- Holds a hose conduit clear of the side cover of a robot's wrist.
- Cover: flat face with two M5 threads, 16 mm apart and 8 deep, near its tip.
- Conduit: 30 mm, its axis 46 mm above the cover's face and 57 mm from the line of the two threads, toward the cover's middle.
- Clip for it: bought, foot 26 × 20 mm, puts the conduit 26 mm above its foot. Its M5 screw comes from below.
- Allow 1 kg of conduit, swinging with the wrist.
- It sits beside moving hoses, so no sharp edges.
- One per robot, 300 robots a year.

The clip's foot has to sit 46 − 26 = 20 mm above the cover, with a screw head underneath. A strip bent into a step gives both: a 22 mm foot with two 5.5 mm holes, a 12 mm riser, and a long upper leg whose top lies at 20 mm. Below it are 18 mm of room for the 5 mm head.

Stainless sheet needs no paint, which hoses would rub off. It is 2 mm thick and 32 wide. The weakest section runs through the two screw holes: 10 N on 57 mm there gives about 40 MPa, so several g of wrist movement do no harm.

The blank is laser-cut flat, bent twice with an inside radius of 2 mm, tumbled to take off the edges and passivated. The upper leg is 54 mm long. The clip's hole lies 39 mm along it, so the leg ends 2 mm past the clip's foot. A second hole 60 mm further on would take it 56 mm past the foot, in among the moving hoses, and nothing would be fixed there. The blank's four corners are cut to a 5 mm radius, because tumbling only dulls a square corner, which can still catch and chafe a hose.

The part in build123d (millimetres):

```python
"""Cover bracket. z = 0 is the cover's face; x runs from the foot's free end toward the cover's middle, and the line of the two threads is at x = 10."""

from typing import NamedTuple
from build123d import *

def rear(x=0, y=0, z=0):
    return Plane((x, y, z), (0, 1, 0), (1, 0, 0))


class Strip(NamedTuple):
    """A bent strip: flat lengths between right-angle bends (1 up, -1 down); holes are (leg, along, across, diameter)."""
    thick: float
    width: float
    legs: list
    folds: list
    holes: list


HOSE_BRACKET = Strip(2, 32, [30, 12, 36], [1, -1], [(0, 10, -8, 5.5), (0, 10, 8, 5.5), (2, 22, 0, 5.5)])
COVER_BRACKET = HOSE_BRACKET._replace(legs=[22, 12, 54], holes=HOSE_BRACKET.holes[:2] + [(2, 39, 0, 5.5)])
CORNER = 5  # radius of the blank's four corners, which moving hoses may touch


def rod(d, start, end, on=Plane.XY, mode=Mode.ADD):
    with Locations(on.offset((start + end) / 2)):
        Cylinder(d / 2, abs(end - start), mode=mode)


def strip_legs(strip):
    """Where each flat of a bent strip starts: x along it, z through the sheet. The inside radius is one thickness."""
    places = [Location()]
    for length, fold in zip(strip.legs, strip.folds):
        lift = 2 * strip.thick if fold > 0 else -strip.thick
        places.append(places[-1] * Pos(length, 0, lift) * Rot(0, -90 * fold, 0) * Pos(0, 0, -lift))
    return places


strip = COVER_BRACKET

legs, t = strip_legs(strip), strip.thick
with BuildPart() as part:
    for place, length, fold in zip(legs, strip.legs, strip.folds + [0]):
        with Locations(place):
            Box(length, strip.width, t, align=(Align.MIN, Align.CENTER, Align.MIN))
        if fold:
            with BuildSketch(Plane(place * rear(length, 0, t / 2).location)):
                Rectangle(strip.width, t)
            revolve(axis=Axis((place * Pos(length, 0, 2 * t if fold > 0 else -t)).position, (0, -fold, 0)), revolution_arc=90)
    for leg, along, across, d in strip.holes:
        rod(d, 0, t, Plane(legs[leg] * Pos(along, across)), Mode.SUBTRACT)
    upright = part.edges().filter_by(Axis.Z).group_by(Axis.X)
    fillet([*upright[0], *upright[-1]], CORNER)

result = part.part
```
